We need the side guide that keeps a pile of bags in line, up to 75 mm high. It slides sideways along a slotted wall. Datum: the wall's rear face and the deck, in mm.

The wall is 1.5 thick and 86 high, with slots 7 high centred at 15 and 73.5. Both slots are open at the wall's end, and the guide is slid in there before the wall is mounted. The drive is behind it, all on a line 9.5 from the datum:
- A lead nut at height 15, body 10.2, with M3 screws 8 above and below.
- A free-running 8 mm screw at height 38, to be cleared.
- A slider on an 8 mm rod at 73.5, with an M3 screw 10 lower. Its bush has a flange 15 across, which the guide must trap.

A shelf closes this space at height 84.5, and it is 19 deep. In front, suction cups pass 95 above the deck, and 150 of length is free. Fingers reach in to square the pile. Side load is 10 N; the surface is wiped damp. 120 a year.

One flat plate can do the whole job if it passes through the wall, so the guide is laser-cut from 3.4 mm stainless 304 and never bent. Two tabs 6.4 mm high run in the 7 mm slots and join the front to the driven part behind. The plate keeps 0.5 mm from each face of the wall and 0.4 mm from the deck.

The front is 86 mm high near the wall, above the fullest pile. Beyond 55 mm it drops to a toe 29 mm high, which ends at 125 mm and leaves the pile's sides open to fingers. Its corners are well rounded. The plate's edges are drawn sharp, though, as the laser leaves them, and could cut fingers and bags: both edges must be rounded by about 0.5 mm all round the front before the guide is fitted.

Behind the wall it stops at 82.5 mm, under the shelf. A 10.4 mm hole takes the nut. Two 10 mm holes clear the rod and the second screw, and the one at the rod still backs the bush's flange. The M3 threads are cut in the plate, which gives nearly seven turns.

CAD program (build123d, mm):

```python
"""Near guide, drawn lying flat: X runs back from the wall's rear face, Y up from the deck, and Z through the plate.

In the code below, y is the distance behind that face (drawn along X) and z the height (drawn along Y).
"""

from build123d import *

PANEL_T = 1.52
BAR = 19.05
WALL_H = 86
LEAD_ZS, GUIDE_ROD_Z = (15, 38), 73.5  # above the deck: near screw, far screw, rod
GUIDE_T, GUIDE_L, GUIDE_NOSE, GUIDE_STEP, TAB_H = 3.42, 125, 55, 29, 6.4
GUIDE_GAP, GUIDE_LIFT = 0.5, 0.4  # to each face of the wall, and over the deck
GUIDE_RADII = (16, 24, 19)  # top, hollow, toe
GUIDE_BACK, GUIDE_BACK_TOP = 18.5, 82.5  # the part behind the wall
LEAD_D = 8
NUT_D = 10.2
NUT_SCREW = 8
SLIDER_BORE = 10
SLIDER_SCREW = 10
CUT = Mode.SUBTRACT


def wall_slots(side):
    """Heights of the two slots on that side."""
    return LEAD_ZS[side > 0], GUIDE_ROD_Z


def guide_holes(side):
    """Plain holes (y, z, d) and M3 holes (y, z) behind the wall."""
    z = LEAD_ZS[side > 0]
    plain = [(BAR / 2, z, NUT_D + 0.2), (BAR / 2, GUIDE_ROD_Z, SLIDER_BORE)] + [(BAR / 2, other, LEAD_D + 2) for other in LEAD_ZS if other > z]
    return plain, [(BAR / 2, z - NUT_SCREW), (BAR / 2, z + NUT_SCREW), (BAR / 2, GUIDE_ROD_Z - SLIDER_SCREW)]


side = -1

face, low = -PANEL_T - GUIDE_GAP, LEAD_ZS[side > 0] - NUT_SCREW - 4.5
plain, screws = guide_holes(side)
with BuildPart() as guide:
    with BuildSketch() as outline:
        Polygon((face, GUIDE_LIFT), (face, WALL_H), (-GUIDE_NOSE, WALL_H), (-GUIDE_NOSE, GUIDE_STEP), (-GUIDE_L, GUIDE_STEP), (-GUIDE_L, GUIDE_LIFT), align=None)
        for corner, r in zip(((-GUIDE_NOSE, WALL_H), (-GUIDE_NOSE, GUIDE_STEP), (-GUIDE_L, GUIDE_STEP)), GUIDE_RADII):
            fillet(outline.vertices().sort_by_distance(corner)[0], r)
        with Locations([(-PANEL_T / 2, z) for z in wall_slots(side)]):
            Rectangle(PANEL_T + 2 * GUIDE_GAP, TAB_H)
        with Locations((GUIDE_GAP, low)):
            Rectangle(GUIDE_BACK - GUIDE_GAP, GUIDE_BACK_TOP - low, align=Align.MIN)
        for y, z, d in plain + [(y, z, 3) for y, z in screws]:
            with Locations((y, z)):
                Circle(d / 2, mode=CUT)
    extrude(amount=GUIDE_T)

result = guide.part
```
